Each stand of a floor conveyor has two legs, and something must hold them square near the floor. That piece is yours.

Heights are from the floor. The legs' lower ends are at 50 mm and they meet the conveyor's beams at 325 mm. Their inner faces are 276 mm apart. Each face is 60 mm wide along the conveyor and has two upright 8 mm T-slots, 15 mm either side of its middle.

If someone leans on the conveyor with 150 N beside one stand, each leg takes 75 N sideways. At worst that puts 75 N × 325 mm = 24 N m into each end of your piece. The floor is dry but gets swept and bumped. 200 a year, assembled with hand tools.

What matters here is a stiff corner at each leg, more than strength along the piece. I saw the tie from anodised 30 × 60 slotted profile in 6063, 276 mm long, and lay it flat, with the 60 mm side along the conveyor.

It then covers the full width of the leg, and its two upper slots line up with the leg's two. Each end can take two corner brackets side by side, which resist twisting as well as leaning. A 30 × 30 bar would meet only one slot if it lined up with a slot at all.

The bending stress is 24,000 N mm / 4,200 mm³, about 6 MPa. The ends are plain saw cuts: the slots do the work of drilled holes, and the nuts slide to where the brackets need them.

The part in CadQuery (millimetres):

```python
"""Leg tie. z runs from one leg's inner face to the other's, x up and y along the conveyor, from the middle of the section."""

import cadquery as cq

INNER = 138  # half the clear width between the legs
SLOT_8 = [(4.1, 0), (4.1, 2.2), (8.25, 2.2), (8.25, 5.25), (4.5, 9)]  # 30-series T-slot: half width, depth
BAR = 30
CORE_8 = 6.8
SIDES = (-1, 1)


def tee(half):
    """A T-slot or its nut, under a face along x."""
    return [(u, -d) for u, d in half] + [(-u, -d) for u, d in half[::-1]]


def stand_profile(length):
    """30 x 60, with six T-slots, two round cores and a middle chamber."""
    h = BAR / 2
    quarter = [(12.8, 4.7), (9, 4.7), (4.2, 9.5)]
    half = quarter + [(-u, v) for u, v in quarter[::-1]]
    body = (
        cq.Workplane("XY")
        .rect(BAR, 2 * BAR)
        .extrude(length)
        .edges("|Z")
        .fillet(1.5)
    )
    cores = cq.Workplane("XY").pushPoints([(0, -h), (0, h)]).circle(CORE_8 / 2).extrude(length)
    chamber = cq.Workplane("XY").polyline(half + [(-u, -v) for u, v in half]).close().extrude(length)
    body = body.cut(cores).cut(chamber)

    slot = cq.Workplane("XY").polyline(tee(SLOT_8)).close().extrude(length)
    places = [(s * h, v, -90 * s) for s in SIDES for v in (-h, h)] + [(0, BAR, 0), (0, -BAR, 180)]
    for x, y, angle in places:
        body = body.cut(slot.rotate((0, 0, 0), (0, 0, 1), angle).translate((x, y, 0)))
    return body


result = stand_profile(2 * INNER)
```
